Needed: 500 knobs a year for the drum speed of a kitchen machine, set by hand over 300°. The control's shaft is 6 mm across, 4.5 mm over its flat, and ends 21.5 mm in front of the panel. A 1 mm dial plate lies on the panel, with a nut on it 10 mm over the flats and 2 mm high. Its tick marks start 28 mm from the shaft's axis and must stay in view. Seen from the front, the shaft's flat faces 90° clockwise from the tick that is set. Turning takes little force; fingers may be greasy, and the panel is wiped down daily.

Little torque and a cool panel let this be plain ABS, injection-moulded.

The body is 43 mm across, so the ticks show from 6.5 mm outside its edge. It is 22 mm high and hollow, with a roof 2.2 mm thick, and its skirt runs 1 mm off the dial. The hollow covers the nut. Twenty-four shallow flutes give greasy fingers a hold; they start 2 mm above the lower edge and lean with the draft, so the mould opens straight.

The shaft's tip meets the roof. A short hub, 9 mm across and 6 mm deep, hangs from there and stays well clear of the nut. Its flatted socket is 0.08 mm under size, and a 1.2 mm slit lets a spring ring squeeze it onto the shaft.

A groove 1.2 mm wide, from about halfway out to the rim, is the pointer. The top is dished by 0.3 mm inside a raised rim.

CAD program (OpenSCAD, mm):

```openscad
// Speed knob. z = 0 is the skirt's lower edge, 2 mm in front of the panel; Z points away from the panel.

$fn = 96;

KNOB_D = 43;
KNOB_H = 22;
KNOB_WALL = 2.5;
KNOB_FLUTES = 24;
POT_HUB_D = 9;
KNOB_SLIT = 1.2;
POT_STEM = [6, 4.5];
STEM_SEAT = 6;
KNOB_TIGHT = 0.08;

inside = KNOB_D - 2 * KNOB_WALL - 1;
roof = KNOB_H - KNOB_WALL;
eps = 0.01;

// A profile of [diameter, z], drawn as [radius, z].
module section(profile) {
    polygon([for (p = profile) [p[0] / 2, p[1]]]);
}

module block(x, y, z) {
    translate([x[0], y[0], z[0]])
        cube([x[1] - x[0], y[1] - y[0], z[1] - z[0]]);
}

// A control stem, or its socket, with one flat.
module flatted(d, flat, z0, z1) {
    translate([0, 0, z0])
        linear_extrude(z1 - z0)
            intersection() {
                circle(d = d);
                translate([-d / 2, d / 2 - flat]) square(d);
            }
}

module socket(stem, z0, z1) {
    flatted(stem[0] - KNOB_TIGHT, stem[1] - KNOB_TIGHT, z0, z1);
}

// Lets a spring ring draw a knob's hub onto its stem.
module slit(d, z, depth) {
    low = KNOB_SLIT / 2 + eps * tan(0.6);
    high = KNOB_SLIT / 2 - (depth + 2 * eps) * tan(0.6);
    rotate([90, 0, 90])
        linear_extrude(2 * d, center = true)
            polygon([
                [-low, z - eps], [low, z - eps],
                [high, z + depth + 2 * eps], [-high, z + depth + 2 * eps]
            ]);
}

// The hollow under the roof, with its upper corner rounded.
module hollow() {
    offset(r = 1) offset(delta = -1)
        section([
            [-inside - 1.5, -roof], [inside + 1.5, -roof],
            [inside - 1.5, roof], [-inside + 1.5, roof]
        ]);
}

module skirt() {
    rotate_extrude($fn = 192)
        difference() {
            section([
                [0, KNOB_H - 0.3], [KNOB_D - 7, KNOB_H - 0.3],
                [KNOB_D - 6, KNOB_H], [KNOB_D - 4, KNOB_H],
                [KNOB_D - 1.5, KNOB_H - 1.2], [KNOB_D, 0], [0, 0]
            ]);
            hollow($fn = 48);
        }
}

module flutes() {
    for (i = [0 : KNOB_FLUTES - 1])
        rotate([0, 0, i * 360 / KNOB_FLUTES])
            translate([KNOB_D / 2 + 1.2, 0, 2])
                rotate([0, -2, 0])
                    cylinder(r = 2, h = KNOB_H);
}

module hub() {
    difference() {
        rotate_extrude()
            section([
                [0, roof + eps], [POT_HUB_D + 0.1, roof + eps],
                [POT_HUB_D + 0.1, roof],
                [POT_HUB_D - 0.1, roof - STEM_SEAT], [0, roof - STEM_SEAT]
            ]);
        socket(POT_STEM, 0, roof + 2 * eps);
        slit(POT_HUB_D, roof - STEM_SEAT, STEM_SEAT);
    }
}

union() {
    difference() {
        skirt();
        flutes();
        // Pointer
        block([12, KNOB_D / 2], [-0.6, 0.6], [KNOB_H - 0.8, KNOB_H + eps]);
    }
    hub();
}
```
